The front half of a toy flying robot's left arm. It joins the arm to the torso and holds fist and shoulder dome. 300,000 a year.

Datum: x outward, y rearward, z up from the floor.
- The rear half meets it at y = 0, z 34.3 to 67. Shared outline in x: −4.4 to 5.8 at z 44; −5.3 to 3.9 at z 57.5; −5.9 to 0 at z 65.
- Torso notch: x −10.1 to −6.1, 7.06 high about z 62, floor at y 0.06. The front shell closes it at y −4.2 (inner end) to −3.3.
- Fist: a 4.9 mm wrist ball at (−0.4, −3.3, 37.5), with a 3 mm wide tongue rising from it, which lies behind y −2.4 from 4.3 to 5.4 mm above the ball's centre. Above that it hooks over the rear half's bulkhead, which keeps the fist from dropping out. Its fingertips reach z 21.
- Dome peg, 5.2 x 3.6, sloping down and inward at 35° to its tip, centred at x −1.6, z 61.8; rear face just ahead of y = 0.
- The 22 g toy falls 1.5 m. Every gram counts.
- It should look like armour with a red metallic sheen.

A shiny, cementable skin points to ABS, injection moulded and metallised under red lacquer. The faces to be cemented are masked, for solvent cement doesn't bite through the coat. The half is parted at y = 0, so everything that holds a neighbour opens rearward and leaves the mould in one pull.

Walls are 1 mm. The torso peg is a channel with 1.06 mm walls, because a knock on the hand ends there. One newton sideways at the fingertips, 41 mm below, bends its root by 41 N mm; at a section modulus of about 20 mm³ that is 2 MPa. This doesn't cover the fall. ABS yields at about 40 MPa, so the root bears some 20 N at the fingertips. The fall brings 0.32 J, which 20 N would take 16 mm to stop, far more than the arm gives. A landing square on the hand may therefore break the peg, and drop tests of the first mouldings must settle it. The peg is 6.9 mm high, which leaves a thin gap for cement in the notch.

The cuff is a 5 mm round-topped opening for the wrist ball. Above it a 1.06 mm bulkhead has a 3.06 mm slot, which keeps the fist's tongue from turning. A slot at the shoulder takes the dome's peg, and the rear half closes its back.

A 1.1 mm pin at the elbow stands 1.4 mm past the parting and lines up the halves for cementing. They can still turn about it, so the cementing jig must hold their outlines flush. Grooves and a low bead give the armour its detail.

The part in FreeCAD (millimetres):

```python
"""Left arm front."""

import FreeCAD as App
import Part
from FreeCAD import Vector
import math

DRAFT = 1
FINE_DRAFT = 0.6
LIMB_WALL = 1
GROOVE_DEEP, GROOVE_WIDE = 0.25, 0.5
BEAD_R, BEAD_H, BEAD_POINTS = 0.55, 0.2, 10  # round ridges, low enough to strip from the mould
SKIN_LEAN, SKIN_POINTS, SKIN_STEP = 0.04, 16, 1.5  # draft at the parting, points across a section, step between sections
ARM_AT, ARM_TURN = (24.5, 2, 0), -12
UPPER_ARM = ((51.5, -1.5, 3, 2, 2.2, 2.5, 2.5), (54.2, -3.6, 4.7, 3.9, 3.8, 2.8, 2.8), (57.5, -5.3, 3.9, 5.2, 3.6, 2.8, 2.6), (62, -5.9, 1.8, 5.6, 3, 2.6, 2.4),
             (65, -5.9, 0, 4.8, 2.6, 2.4, 2.4), (67, -5, -2.4, 1.6, 1.4, 2.2, 2.2))
ELBOW = ((45.5, -2, 3.4, 2.8, 3, 2.6, 2.6), (50, -2.8, 4.4, 3.2, 4.2, 2.6, 2.6), (53.5, -2.8, 4.3, 3.2, 3.8, 2.6, 2.6), (57.5, -2.4, 2, 2.6, 2.6, 2.6, 2.6))
FOREARM = ((34.3, -3.4, 2.8, 1.2, 2, 3, 2.8), (35.2, -4.2, 3.5, 2.8, 3.6, 3.4, 2.8), (37.5, -4.5, 3.8, 5, 4.4, 3.3, 3), (42, -4.5, 4, 5.8, 4.8, 2.8, 3.4),
           (47, -4.2, 4.2, 4.8, 4.8, 2.8, 3.4), (49.5, -3.4, 4, 3.9, 4.3, 2.8, 3), (52, -1.5, 3, 2, 2.6, 2.6, 2.6))
GUARD = ((36.8, 1.5, 4, 1, 1.6, 3, 3), (38.5, 0, 5.6, 2.2, 3.7, 3.5, 3.5), (44, -0.5, 5.8, 3, 4.1, 4, 4), (49.5, 0, 5.7, 3.6, 4, 4, 4), (52.4, 1, 3.6, 1.5, 2.5, 3, 3))
GUARD_LINES = (((2.6, 49.2), (7, 49.2)), ((2.6, 39.4), (7, 39.4)))
GUARD_BEAD, FOREARM_LINE = ((5.4, -1.7, 48.4), (5.6, -1.6, 44.5), (5.5, -1.3, 40.2)), ((2.8, 38.4), (3.6, 39.6))
CUFF_X, CUFF_Z, CUFF_R, CUFF_RIM = -0.4, 37.5, 2.5, 1.2
FIST_ROLL = 4
WRIST_R = CUFF_R - 0.05
DOME_AT, DOME_TILT = (0.1, -3, 67.4), 35
DOME_H = 6.6
RUNNING = 0.12
DEEP, PAST = 14, 1  # along the pull: beyond any wall, and beyond the parting
TIP_ROOM = 0.6
GLUE_GAP = 0.06
PEG_WALL = 1.06  # of what a knock on a limb goes through: the pegs and the forearm's bulkhead
KEY_END, KEY_ROOT, KEY_Z, KEY_H, KEY_DEEP = -10, -6.1, 62, 7, 4.5  # the arm's peg in the shoulder, a channel
TAB_X, TAB_W, TAB_T, TAB_END = -3.6, 5.2, 3.6, -4.6  # the dome's peg in the arm, a box
BULKHEAD_TOP = 5.4
SLOT_Y = -2.4
WRIST_W = 3
WRIST_PLAY = 0.06
ELBOW_PIN_AT, ELBOW_PIN_D, ELBOW_PIN_L, ELBOW_BOSS_D = (0.7, 52), 1.1, 1.4, 2.1


def fan(first, last, steps):
    return [(math.cos(a), math.sin(a)) for a in (first + (last - first) * k / steps for k in range(steps + 1))]


NORMALS, RAYS = fan(SKIN_LEAN, math.pi - SKIN_LEAN, 80), fan(0, math.pi, 160)


def running(steps):
    """The running total of the steps, from 0."""
    totals = [0]
    for step in steps:
        totals.append(totals[-1] + step)
    return totals


def passed(marks, mark):
    """How many of the rising marks lie at or before mark."""
    return sum(m <= mark for m in marks)


def eased(rows, step=0.05):
    """Rows at every step of height, on curves that pass through the given ones and never overshoot them."""
    runs = [math.hypot(b[0] - a[0], max(abs(v - u) for u, v in zip(a[1:4], b[1:4]))) for a, b in zip(rows, rows[1:])]
    rates = [[(v - u) / h for u, v in zip(a, b)] for a, b, h in zip(rows, rows[1:], runs)]
    slopes = [rates[0], *([2 * p * q / (p + q) if p * q > 0 else 0 for p, q in zip(a, b)] for a, b in zip(rates, rates[1:])), rates[-1]]
    fine = [[(1 + 2 * t) * (1 - t) ** 2 * a + t * (1 - t) ** 2 * h * p + t * t * (3 - 2 * t) * b + t * t * (t - 1) * h * q
             for a, b, p, q in zip(rows[k], rows[k + 1], slopes[k], slopes[k + 1])] for k, h in enumerate(runs) for t in (i / 40 for i in range(40))]
    fine.append(rows[-1])
    heights = [r[0] for r in fine]
    return [between(fine, heights, heights[0] + k * step) for k in range(round((heights[-1] - heights[0]) / step) + 1)]


def between(items, marks, mark):
    """The item that lies at mark, between its two neighbours."""
    k = min(max(passed(marks, mark), 1), len(marks) - 1)
    t = (mark - marks[k - 1]) / (marks[k] - marks[k - 1])
    return [a + (b - a) * t for a, b in zip(items[k - 1], items[k])]


def reach(rows, k, way, wall):
    """How far section k reaches along way (cos, sin) once a wall has come off the body all round."""
    def full(row):
        _, x0, x1, depth, n = row
        q = n / (n - 1)
        return (x0 + x1) / 2 * way[0] + (((x1 - x0) / 2 * abs(way[0])) ** q + (depth * max(way[1] - SKIN_LEAN * abs(way[0]), 0)) ** q) ** (1 / q)
    span = int(wall / (rows[1][0] - rows[0][0]))
    return min(full(r) - math.sqrt(max(wall ** 2 - (r[0] - rows[k][0]) ** 2, 0)) for r in rows[max(k - span, 0):k + span + 1])


def spline(points, first, last):
    """The cubic spline through points at parameters 0, 1, 2..., with these derivatives at its ends."""
    n = len(points) - 1
    poles = [points[0], points[0] + first / 3, *points[1:-1], points[-1] - last / 3, points[-1]]
    for _ in range(40):  # each sweep brings the poles some four times closer
        for i in range(1, n):
            before, after = 1 / 4 if i == 1 else 1 / 6, 1 / 4 if i == n - 1 else 1 / 6
            poles[i + 1] = (points[i] - poles[i] * before - poles[i + 2] * after) / (1 - before - after)
    curve = Part.BSplineCurve()
    curve.buildFromPolesMultsKnots(poles, [4] + [1] * (n - 1) + [4], [float(k) for k in range(n + 1)], False, 3)
    return curve.toShape()


def section(rows, k, wall, past):
    """The half outline of section k, with its draft, running on past the parting."""
    far = [reach(rows, k, way, wall) for way in NORMALS]
    middle = (far[0] - far[-1]) / 2
    scaled = [(c / (h - middle * c), s / (h - middle * c)) for (c, s), h in zip(NORMALS, far)]
    radii = [1 / max([a * c + b * s for a, b in scaled]) for c, s in RAYS]
    fine = [(middle + r * c, r * s) for (c, s), r in zip(RAYS, radii)]
    fine = [(fine[0][0] + past * SKIN_LEAN, -past), *fine, (fine[-1][0] - past * SKIN_LEAN, -past)]
    run = running(math.dist(a, b) for a, b in zip(fine, fine[1:]))
    points = [Vector(x, -y, rows[k][0]) for x, y in (between(fine, run, run[-1] * i / SKIN_POINTS) for i in range(SKIN_POINTS + 1))]
    first, last = [Vector(-SKIN_LEAN, way, 0).normalize() * (run[-1] / SKIN_POINTS) for way in (-1, 1)]
    return Part.Wire([spline(points, first, last), Part.makeLine(points[-1], points[0])])


def body(rows, wall=0.0):
    """The front half of a smooth body, lofted up through its rows; a fullness of 2 is an ellipse, 4 nearly square.
    With a wall, the room inside it."""
    past = 0.6 + rows[0][0] / 100 + wall / 4
    # a row: height, left, right, depth in front and behind, fullness in front and behind
    rows = eased([(z, x0, x1, depth, fullness) for z, x0, x1, depth, _, fullness, _ in rows])
    sizes = {k: [r[0], *(reach(rows, k, way, wall) for way in ((1, 0), (-1, 0), (0, 1)))] for k, r in enumerate(rows) if min(r[0] - rows[0][0], rows[-1][0] - r[0]) >= wall}
    kept = [k for k, (_, right, left, depth) in sizes.items() if right + left > 1.2 and depth > 0.6]
    run = running(math.hypot(sizes[b][0] - sizes[a][0], max(abs(u - v) for u, v in zip(sizes[a][1:], sizes[b][1:]))) for a, b in zip(kept, kept[1:]))
    count = max(round(run[-1] / SKIN_STEP), 10)
    stations = sorted({kept[min(passed(run, run[-1] * i / count - 1e-6), len(kept) - 1)] for i in range(count + 1)})
    return Part.makeLoft([section(rows, k, wall, past) for k in stations], True, False, False, 8)


def strip(line, width=GROOVE_WIDE):
    """The outline of a panel line."""
    points = [Vector(*p) for p in line]
    across = [Vector((a - b).y, (b - a).x, 0).normalize() for a, b in zip(points, points[1:])]
    mitres = [(a + b) * (width / 2 / (1 + a.dot(b))) for a, b in zip([across[0], *across], [*across, across[-1]])]
    return [((p + m).x, (p + m).y) for p, m in zip(points, mitres)] + [((p - m).x, (p - m).y) for p, m in zip(points, mitres)][::-1]


def prism(outline):
    """An outline (x, z) drawn along the pull of the shell."""
    points = [Vector(x, -0.3, z) for x, z in outline]
    return Part.Face(Part.makePolygon(points + points[:1])).extrude(Vector(0, -20, 0))


def bead(shape, guide):
    """A round ridge on the largest face of a shape, along the guide points."""
    skin = max(shape.Faces, key=lambda f: f.Area)
    line = Part.BSplineCurve()
    line.interpolate([Vector(*p) for p in guide])
    on_skin = [skin.distToShape(Part.Vertex(p))[1][0][0] for p in line.toShape().discretize(BEAD_POINTS + 1)]
    normals = [skin.normalAt(*skin.Surface.parameter(p)) for p in on_skin]
    points = [p + n * (BEAD_H - BEAD_R) for p, n in zip(on_skin, normals)]
    curve = Part.BSplineCurve()
    curve.interpolate(points)
    path = curve.toShape()
    along, inward = path.tangentAt(path.FirstParameter), normals[0] * -1
    ring = Part.Wire([Part.makeCircle(BEAD_R)])
    ring.Placement = App.Placement(points[0], App.Rotation(inward, along.cross(inward), along, "ZXY"))
    return Part.Wire([path]).makePipeShell([ring], True, False)


def sculpted(rows, lines, beads=()):
    """A half body with its beads and panel lines."""
    half = body(rows)
    if beads:
        half = half.fuse([bead(half, guide) for guide in beads])
    floor = body(rows, GROOVE_DEEP)
    return half.cut([prism(strip(line)).cut(floor) for line in lines])


def rectangle(width, height, y, at, corner=0.0):
    """A rectangle about (x, z) at y, with round corners if asked."""
    signs = ((1, 1), (-1, 1), (-1, -1), (1, -1))
    centres = [(at[0] + i * (width / 2 - corner), at[1] + j * (height / 2 - corner)) for i, j in signs]
    if not corner:
        points = [Vector(x, y, z) for x, z in centres]
        return Part.makePolygon(points + points[:1])
    arcs = [[Vector(x + corner * c, y, z + corner * s) for c, s in fan(k * math.pi / 2, (k + 1) * math.pi / 2, 2)] for k, (x, z) in enumerate(centres)]
    edges = []
    for a, b in zip(arcs, arcs[1:] + arcs[:1]):
        edges += [Part.Arc(*a).toShape(), Part.makeLine(a[-1], b[0])]
    return Part.Wire(edges)


def pad(width, height, y0, y1, at, corner=0.0):
    """A block along y about (x, z), of that width and height at y0 and widening toward y1."""
    grow = abs(y1 - y0) * math.tan(math.radians(FINE_DRAFT))
    return Part.makeLoft([rectangle(width + 2 * more, height + 2 * more, y, at, corner + more if corner else 0) for y, more in ((y0, 0), (y1, grow))], True, True)


ARM = App.Placement(Vector(*ARM_AT), App.Rotation(Vector(0, 0, 1), ARM_TURN))
CUFF = App.Placement(Vector(CUFF_X, 0, CUFF_Z), App.Rotation(Vector(0, 1, 0), -FIST_ROLL))
DOME_IN_ARM = App.Placement(Vector(*DOME_AT), App.Rotation(Vector(0, 1, 0), -DOME_TILT) * App.Rotation(Vector(1, 0, 1), 180))


def arm():
    """The outside of the left arm, to a little past its parting."""
    cuff = [(CUFF_X + (CUFF_R + CUFF_RIM) * c, CUFF_Z + (CUFF_R + CUFF_RIM) * s) for c, s in fan(math.radians(40), math.radians(140), 6)]
    return body(UPPER_ARM).fuse([body(ELBOW), sculpted(GUARD, GUARD_LINES, [GUARD_BEAD]), sculpted(FOREARM, [cuff, FOREARM_LINE]), arm_key()])


def arm_key():
    """The peg that lies in the rear shell's notch, flush with its rim."""
    root = KEY_ROOT + 2 * LIMB_WALL
    key = pad(root - KEY_END, KEY_H - RUNNING, -KEY_DEEP, PAST / 3, ((root + KEY_END) / 2, KEY_Z))
    return key.common(behind_rim(GLUE_GAP))


def behind_rim(by):
    """The space behind the shells' parting, in the arm's frame."""
    return Part.makeBox(50, 50, 100, Vector(0, by, 0)).transformed(ARM.inverse().toMatrix())


def arm_room():
    """The room inside the arm, less its pin's boss and the bulkhead that holds the fist."""
    at = (0, BULKHEAD_TOP - PEG_WALL / 2)
    bulkhead = pad(DEEP, PEG_WALL, 0, -DEEP, at).transformed(CUFF.toMatrix())
    slot = pad(WRIST_W + WRIST_PLAY, 2 * LIMB_WALL, SLOT_Y - WRIST_PLAY, PAST, at).transformed(CUFF.toMatrix())
    boss = Part.makeCone(ELBOW_BOSS_D / 2, ELBOW_BOSS_D / 2 + DEEP * math.tan(math.radians(DRAFT)), DEEP,
                         Vector(ELBOW_PIN_AT[0], 0, ELBOW_PIN_AT[1]), Vector(0, -1, 0))
    room = body(UPPER_ARM, LIMB_WALL).fuse([body(rows, LIMB_WALL) for rows in (ELBOW, GUARD, FOREARM)])
    return room.cut([boss, bulkhead.cut(slot)])


def arm_notches():
    """Openings in the rim of the arm's front half: the slot for the dome's peg, the cuff, and the hollow of its own peg."""
    width, thick = TAB_W + 3 * GLUE_GAP, 2 * (TAB_T + 3 * GLUE_GAP)
    slot = Part.makeBox(width, thick, DOME_H, Vector(TAB_X - width / 2, DOME_AT[1] - thick / 2, TAB_END - TIP_ROOM / 2))
    hollow = pad(KEY_ROOT - KEY_END + PAST, KEY_H - RUNNING - 2 * PEG_WALL, -KEY_DEEP, PAST, ((KEY_ROOT + KEY_END - PAST) / 2, KEY_Z))
    return [slot.transformed(DOME_IN_ARM.toMatrix()), pad(2 * CUFF_R, 4 * CUFF_R, -DEEP / 2, PAST, (CUFF_X, CUFF_Z - CUFF_R), WRIST_R),
            hollow.common(behind_rim(GLUE_GAP + PEG_WALL))]


def arm_pin():
    return Part.makeCylinder(ELBOW_PIN_D / 2, ELBOW_PIN_L + PAST / 2, Vector(ELBOW_PIN_AT[0], -PAST / 2, ELBOW_PIN_AT[1]), Vector(0, 1, 0))


def arm_half():
    front = Part.makeBox(40, 20, 80, Vector(-20, -20, 0))
    half = arm().cut(arm_room()).cut(arm_notches()).common(front)
    return half.fuse(arm_pin()).removeSplitter()


result = arm_half()
Part.show(result)
```
